Each front wheel of a small kart is steered by a link between two ball joints, whose centres are 291 mm apart with the wheels straight. The joints are M8 rod ends with right-hand male threads that start 15 mm from the ball's centre and end 42 mm from it, each locked by a 4 mm jam nut. The link pushes and pulls with up to 800 N. Its length must be adjustable to set the wheels parallel. It runs low, ahead of the front beam, where stones and mud hit it. With two in every kart, 4,000 are wanted a year.

Both joints have male threads, so the link is a bar with a tapped hole in each end. I make it from 14 mm S355 bar, which leaves 3 mm of wall round an M8 thread. The pull is no problem: 800 N over the 104 mm² round the thread is 8 MPa. The solid bar also resists bending when a stone hits it.

The bar is 247 mm long, so its ends stop 22 mm from the ball centres. That leaves room for the jam nuts and puts 20 mm of thread in the bar. The holes are tapped 26 mm deep, so a rod end can go 3 mm further in before its jam nut runs out of thread.

Both threads are right-handed, so turning the bar doesn't change the length. A rod end is taken off its lever and given half a turn, 0.625 mm a step. That is coarse, but it needs only one kind of rod end. Two flats, 12 mm apart at mid-length, hold the bar while the nuts are tightened. It is zinc plated.

CAD program (OpenSCAD, mm):

```openscad
// Tie rod.

$fn = 96;

BEAM_Z = 142;
PLATE_T = 5;
ARM_Z = 194;
ARM_BALL = [302, -52];
COLUMN_RISE = 45;
COLUMN_FOOT = 24;
DROP_BALL = [14, 55];
BALL_LIFT = 9;
ROD_D = 14;
ROD_SETBACK = 22;
ROD_TAP = 26;
ROD_FLATS = 12;
ROD_FLAT_L = 16;
BEAM_MID = [0, 0, BEAM_Z];
eps = 0.01;

// Z up the column, Y up and forward
function column(p) = BEAM_MID
    + p.x * [-1, 0, 0]
    + p.y * [0, -sin(COLUMN_RISE), cos(COLUMN_RISE)]
    + p.z * [0, cos(COLUMN_RISE), sin(COLUMN_RISE)];

OUTER_BALL = [ARM_BALL.x, ARM_BALL.y, ARM_Z + PLATE_T + BALL_LIFT];
INNER_BALL = column([-DROP_BALL.x, DROP_BALL.y, COLUMN_FOOT + 1 + PLATE_T + BALL_LIFT]);
ROD_L = round(norm(OUTER_BALL - INNER_BALL) - 2 * ROD_SETBACK);

module rod_end_hole() {
    translate([0, 0, -eps]) {
        cylinder(r = 4, h = ROD_TAP + eps);  // tapped M8
        cylinder(r = 3.4, h = ROD_TAP + 5 + eps);
    }
}

// spanner flats
module flats() {
    for (side = [-1, 1])
        translate([side * (ROD_FLATS + ROD_D) / 2, 0, ROD_L / 2])
            cube([ROD_D, ROD_D, ROD_FLAT_L], center = true);
}

// Both threads are right-handed, so toe is set by half turns of a rod end
difference() {
    cylinder(d = ROD_D, h = ROD_L);
    rod_end_hole();
    translate([0, 0, ROD_L]) mirror([0, 0, 1]) rod_end_hole();
    flats();
}
```
